A small winch is driven through a worm, and this shaft carries it. The motor must feel torque only, no thrust, and nothing should need setting at assembly.

Measure from the frame's front face, going in. The motor's boss ends at 1.5. Its 4 mm shaft ends at 11 and has a cross pin, a slotted spring pin ISO 8752 of 1.5 × 8 mm, at 5.5. The way round it is 13.1 mm wide. A 5 × 13 × 4 bearing sits from 14 to 18, its outer ring against a floor at 18. The worm has a 5 mm bore from 20.5 to 41.5, with a 1.5 mm cross hole at 23.5. A 4 × 9 × 4 bearing is pressed into the frame from 44 to 48; behind it the way is open, 11.5 mm wide.

Torque reaches 57 mN m and thrust 67 N, inward. Greased. 500 a year.

Thrust runs inward, so the shaft needs a shoulder in front of the first bearing. The 7.5 mm head provides it, and pushes the inner ring toward the frame's floor with up to 67 N.

The head is also the coupling. A 4.3 mm bore, 9.5 mm deep, swallows the motor's shaft with 1 mm to spare at its tip. The cross pin lies in a slot 1.9 mm wide and 5 mm deep, where it floats lengthwise, so that torque passes and thrust doesn't. A 1.5 mm spring pin is up to 1.8 mm across when free, and its ends, which stand 2 mm out of the motor's shaft, spring open toward that. In a 1.6 mm slot they could jam and push on the motor.

Behind the head a 5 mm seat takes bearing and worm, with a 1.5 mm cross hole for the worm's pin. The tail is 4 mm and runs through the second bearing. A circlip in a 3.8 mm groove, with 0.15 mm of end play, keeps the shaft from coming forward.

It is turned in 303 stainless, slotted and drilled, and its seats are ground for the bearings.

CAD program (CadQuery, mm):

```python
"""Worm shaft. It runs in two bearings of its own. The pin in the motor's shaft floats in its slot, and hands on torque but no thrust.

z runs inward from the shaft's front end, 2.5 mm inside the frame's front face. The values named X count from 11 mm inside that face."""

import cadquery as cq

WORM_X = -8.5
CROSS_PIN = (1.5, 8)
WORM_PIN_X = 12.5
DRIVE_SLOT = (1.9, 5)  # width and depth; the spring pin's free ends open to as much as 1.8
THRUST_BEARING_X = (3, 7)
TAIL_BEARING_X = (33, 37)
END_PLAY = 0.15
THRUST_Z, CLIP_Z = THRUST_BEARING_X[0] - WORM_X, TAIL_BEARING_X[1] + END_PLAY - WORM_X
WORM_SHAFT = [(2.45, 0), (3.45, 0), (3.75, 0.3), (3.75, THRUST_Z), (2.5, THRUST_Z), (2.5, 40.7), (2.2, 41), (2, 41), (2, CLIP_Z - 0.1), (1.9, CLIP_Z - 0.1), (1.9, CLIP_Z + 0.4), (2, CLIP_Z + 0.4), (2, 46.9), (1.7, 47.2), (0, 47.2), (0, 9.5), (2.15, 9.5), (2.15, 0.3)]

drive_slot = cq.Workplane("XY").box(10, *DRIVE_SLOT, centered=(True, True, False))
pin_hole = cq.Workplane("YZ", origin=(-5, 0, WORM_PIN_X - WORM_X)).circle(CROSS_PIN[0] / 2).extrude(10)

result = (
    cq.Workplane("XZ")
    .polyline(WORM_SHAFT)
    .close()
    .revolve(360, (0, 0, 0), (0, 1, 0))
    .cut(drive_slot)
    .cut(pin_hole)
)
```
